- Job: tie together the upper ends of the two blade pivots on a drone's propeller, so that the pivot screws don't bend outward.
- Datum: the rotor axis, z up.
- Pivots: ground 5 mm shoulders at x = ±16, under heads 8 mm across. The stack below leaves 2.5 mm of shoulder for this piece.
- Load: about 300 N outward at each pivot at full speed.
- Below it, two M3 cap screws at y = ±6, with heads 5.5 mm across, hold the propeller to the motor. They and their key must pass with this piece in place, so that a balanced propeller is changed whole.
- Hands touch it when the blades are folded.

It spins at up to 7,200 rpm outdoors. 240 a year are needed.

The shoulder sets the thickness at 2.5 mm, a sheet size, so the shape is laser-cut from 6061-T6. A laser hole is too rough for a ground shoulder; both pivot holes are reamed to 5.03 mm.

The cap-screw heads reach 8.75 mm from the axis. A window 21 × 18 mm passes them with 0.25 mm to spare. What remains is a ring: 3 mm wide beside the window at mid-length, and 3 mm between the window and each pivot hole.

The two sides share 300 N over 2 × 3 × 2.5 = 15 mm², a mean of 20 MPa; the hole walls bear 24 MPa. The outline is an oval, 24 mm wide, with an 8 mm radius about each pivot, so the heads sit fully on metal. The upper rim is chamfered 0.6 mm for the fingers, and the piece is anodised.

The part in CadQuery (millimetres):

```python
"""Propeller cover. An oval: two flat arcs that run into a round end about each pivot."""

import cadquery as cq

PIVOT_PLAY = 0.03
BLADE_X = 16
COVER_W, COVER_T, COVER_END_R, COVER_EDGE = 24, 2.5, 8, 0.6
COVER_SLOT_L, COVER_SLOT_W = 21, 18  # the window passes the heads of both hub screws, so a balanced propeller goes on and off whole
BLADE_PIN = 5

bulge = COVER_W / 2 - COVER_END_R
flank = COVER_END_R + (BLADE_X ** 2 + bulge ** 2) / (2 * bulge)

# where the flat arcs run into the round ends
join_x = BLADE_X * flank / (flank - COVER_END_R)
join_y = (flank - COVER_W / 2) * COVER_END_R / (flank - COVER_END_R)
end_x = BLADE_X + COVER_END_R

cover = (
    cq.Workplane("XY")
    .moveTo(-join_x, join_y)
    .threePointArc((0, COVER_W / 2), (join_x, join_y))
    .threePointArc((end_x, 0), (join_x, -join_y))
    .threePointArc((0, -COVER_W / 2), (-join_x, -join_y))
    .threePointArc((-end_x, 0), (-join_x, join_y))
    .close()
    .extrude(COVER_T)
    .faces(">Z").edges().chamfer(COVER_EDGE)
    .faces(">Z").workplane(origin=(0, 0, COVER_T))
    .slot2D(COVER_SLOT_L, COVER_SLOT_W)
    .cutThruAll()
    .pushPoints([(-BLADE_X, 0), (BLADE_X, 0)])
    .hole(BLADE_PIN + PIVOT_PLAY)
)

result = cover
```
